- Gives a motor drive's steel front a clean, wipeable face.
- Datum: lower left corner of the front, 60 × 190 mm; positions x/z.
- Panel: flat from x = 2, where its left bend ends, to x = 57. A cover's edges lie flush round it, with narrow gaps at x = 59, z = 1 and z = 189.
- Connectors, their mouths 0.5 mm in front of the panel: 8.6 × 58.8 at 12.7/93.5; 8.6 × 43.6 at 12.7/37; 7.25 × 12.8 at 45/114.
- D-subs, in panel cut-outs 11.4 wide, at 42.35/77.5 and 42.35/34; hexagon posts, 4.8 across flats, 47.04 and 24.99 apart.
- Keys, 8 square, z 139, x 17, 27.5, 38, 48.5.
- Display filter, 52 × 13 × 0.5, at 30.5/169, on the same panel.
- Lamps, 3 mm, at 51/154.5 and 51/147.5.
- Indoors, in a cabinet.
- 4,000 a year.

PET film is tough, wipes clean and cuts cleanly with a laser, which holds ±0.1 mm. With the filter held to ±0.1 mm too, it always goes into its opening. A steel-rule die holds only about ±0.25 mm, too coarse for that joint, and at the narrowest strip its 0.7 mm rules would have just 0.4 mm of board between them. At 0.5 mm it lies flush with the connectors' mouths and with the display filter, so no edge stands up beside them. Its outer edge does stand 0.5 mm above the panel and the cover.

It starts at x = 2, on the flat, because film stuck over the bend would lift. On the other three sides it runs to 0.5 mm from the case's edge and hides the gaps between panel and cover. It is glued to the panel only, so the cover still comes off. The glue stops at x = 57, where the flat ends, which leaves the right margin free for 2.5 mm. Film this thick is stiff over so short a reach, but that edge can be picked at.

Connector openings leave 0.3 mm all round, keys 0.4 mm, and the filter 0.1 mm, since that joint is always in view. Each D-sub and its two posts share one opening, 6.4 mm longer than the post spacing. This leaves a strip of only 1.1 mm between the two D-subs, which needs care when the film is laid on.

CAD program (CadQuery, mm):

```python
"""Overlay. The brief's x/z are x/y here; z = 0 lies on the panel's face, and z points to the viewer."""

import cadquery as cq

CASE_W = 60
CASE_H = 190
SINK_FACE = 5
PCB_T = 1.6
LOW_POST = 12
HIGH_POST = 30
POWER_X = SINK_FACE + LOW_POST
POWER_TOP = POWER_X + PCB_T
CONTROL_X = POWER_TOP + HIGH_POST
BIG_PITCH, SMALL_PITCH, MAINS_Z, MOTOR_Z, BUS_Z = 7.62, 3.81, 93.5, 37, 114
HEADER_H = 8.6
SMALL_HEADER_H = 7.25
DSUB_H, CONTROL_PORT, ENCODER_PORT = 12.5, (77.5, 47.04, 38.4), (34, 24.99, 16.3)  # z, posts, shell: D-sub sizes B and E
DSUB_X = CONTROL_X - DSUB_H / 2
KEY_X = 17
KEY_PITCH = 10.5
KEY_Z = 139
KEY_SIZE = 8
LAMP_X, LAMP_Z, LAMP_D = 51, (154.5, 147.5), 3
WINDOW_Z = 169
WINDOW_H = 13
FILTER_W = 52
OVERLAY_T, OVERLAY_EDGE = 0.5, 2
KEYS_X = [KEY_X + k * KEY_PITCH for k in range(4)]


def header_length(ways):
    return (ways + 1) * BIG_PITCH + 5.5


def small_header_length():
    return 3 * SMALL_PITCH + 1.4


HEADER_X, SMALL_HEADER_X = POWER_X - HEADER_H / 2, CONTROL_X - SMALL_HEADER_H / 2
TERMINAL_OPENINGS = [(HEADER_X, MAINS_Z, HEADER_H + 0.6, header_length(6) + 0.6, 0.5), (HEADER_X, MOTOR_Z, HEADER_H + 0.6, header_length(4) + 0.6, 0.5),
                     (SMALL_HEADER_X, BUS_Z, SMALL_HEADER_H + 0.6, small_header_length() + 0.6, 0.5)]
DSUB_CUTOUT_W = 11.4
KEY_OPENINGS = [(x, KEY_Z, KEY_SIZE + 0.8, KEY_SIZE + 0.8, 1.2) for x in KEYS_X]
OVERLAY_OPENINGS = TERMINAL_OPENINGS + KEY_OPENINGS + [(DSUB_X, z, DSUB_CUTOUT_W + 0.2, posts + 6.4, 2) for z, posts, _ in (CONTROL_PORT, ENCODER_PORT)] + [(CASE_W / 2 + 0.5, WINDOW_Z, FILTER_W + 0.2, WINDOW_H + 0.2, 0.6)]


overlay = (
    cq.Workplane("XY", origin=(OVERLAY_EDGE, 0.5, 0))
    .box(CASE_W - OVERLAY_EDGE - 0.5, CASE_H - 1, OVERLAY_T, centered=False)
    .edges("|Z")
    .fillet(1)
)

for x, z, w, h, r in OVERLAY_OPENINGS:
    opening = cq.Workplane("XY", origin=(x, z, 0)).rect(w, h).extrude(OVERLAY_T).edges("|Z").fillet(r)
    overlay = overlay.cut(opening)

lamps = (
    cq.Workplane("XY")
    .pushPoints([(LAMP_X, z) for z in LAMP_Z])
    .circle(LAMP_D / 2 + 0.15)
    .extrude(OVERLAY_T)
)
overlay = overlay.cut(lamps)

result = overlay
```
